This is one side wall of a welded box arm, 300 mm wide, with its column. Measure u from the arm's front end to the rear and v up from its underside.

The arm's top face is at v = 460, its rear at u = 1,970. The column's front is at u = 1,620 and goes down to v = -420. There it lands on an upright saddle plate, whose rear face at u = 1,756 it follows down to v = -952. A rib 101.6 deep closes the foot. The column's rear wall ends at v = -730.

A ball screw's bearings bolt on at v = 110: two M8, 70 apart, at u = 1,936, and two M8, 76 apart, at u = 30. Their tips reach 9 mm in. A belt guard needs M6 at u = 1,945, v = 210 and 370; a grease unit M5 at u = 1,842 and 1,898, v = -460.

A 270 kg head travels up to 1.35 m in front of the column. It should sag less than 0.1 mm from the arm's bending. One per machine, 250 a year.

Stiffness decides, not strength. I cut arm and column from one S235 plate, so no weld crosses the corner where the overhang turns into the column.

The plate is 9.53 mm thick. Two such sides alone give 2 x 9.53 x 460³ / 12 = 1.55 x 10⁸ mm⁴, and the head sags 2,650 x 1,350³ / (3 x 210,000 x 1.55 x 10⁸) = 0.07 mm. The top and bottom of the box improve on that. The same thickness gives the M8 bearing screws 9 mm of thread without welded bosses.

Below the arm the outline follows the saddle's rear face, so the plate can be welded along it. The rear edge then slopes in to the 101.6 mm rib, where a full-depth column would only add weight.

Laser cutting suits the long outline. The eight screw holes are drilled and tapped.

The part in FreeCAD (millimetres):

```python
"""Arm side far.

x = u - 770 and z = v + 1150; the plate's outer face, which takes the screws, is y = 0.
"""

import math
import FreeCAD as App
import Part
from FreeCAD import Vector

FAR = Vector(0, 1, 0)
T10 = 9.53
T16 = 15.88
T19 = 19.05
INCH = 25.4
X_STACK = 45
BEDDING = 3
BED_W = 900
X_SEAT = T16 + BEDDING
ARM_XS = (-770, 1200)
ARM_ZS = (1150, 1610)
COLUMN_X, COLUMN_Z, COLUMN_KNEE = 850, 730, 420
SADDLE_X = BED_W + X_SEAT + X_STACK + BEDDING
COLUMN_FOOT = 198
Y_SCREW_AT = (1156, 1260)
Y_THREAD = 1890
OILER_AT = (1100, 690)
CORNER_R = 14


def about(middle, half):
    return (middle - half, middle + half)


# Screw points (x, z) on the plate
HOUSING_SCREWS = [(Y_SCREW_AT[0] + 10, z) for z in about(Y_SCREW_AT[1], 35)]
TAIL_SCREWS = [(Y_SCREW_AT[0] - Y_THREAD - 6, z) for z in about(Y_SCREW_AT[1], 38)]
BELT_BACK_SCREWS = [(ARM_XS[1] - 25, z) for z in (1360, 1520)]
OILER_SCREWS = [(x, OILER_AT[1]) for x in about(OILER_AT[0], 28)]


def tap(points, d):
    """Tapped through holes, at the major diameter."""
    return [Part.makeCylinder(d / 2, T10 + 2, Vector(x, -T10 - 1, z), FAR) for x, z in points]


COLUMN_BACK = SADDLE_X + T19
ARM_SIDE = [
    (COLUMN_X + CORNER_R, COLUMN_Z),
    (COLUMN_BACK, COLUMN_Z),
    (COLUMN_BACK, COLUMN_FOOT),
    (COLUMN_BACK + 4 * INCH, COLUMN_FOOT),
    (ARM_XS[1], COLUMN_KNEE),
    (ARM_XS[1], ARM_ZS[1]),
    (ARM_XS[0], ARM_ZS[1]),
    (ARM_XS[0], ARM_ZS[0]),
    (COLUMN_X, ARM_ZS[0]),
    (COLUMN_X, COLUMN_Z + CORNER_R),
]

corners = [Vector(x, -T10, z) for x, z in ARM_SIDE]
inset = CORNER_R * (1 - math.sqrt(0.5))
rounding = Part.Arc(corners[-1], Vector(COLUMN_X + inset, -T10, COLUMN_Z + inset), corners[0])
outline = Part.Wire(Part.makePolygon(corners).Edges + [rounding.toShape()])
plate = Part.Face(outline).extrude(FAR * T10)

holes = tap(HOUSING_SCREWS, 8) + tap(TAIL_SCREWS, 8) + tap(BELT_BACK_SCREWS, 6) + tap(OILER_SCREWS, 5)

result = plate.cut(Part.makeCompound(holes))
Part.show(result)
```
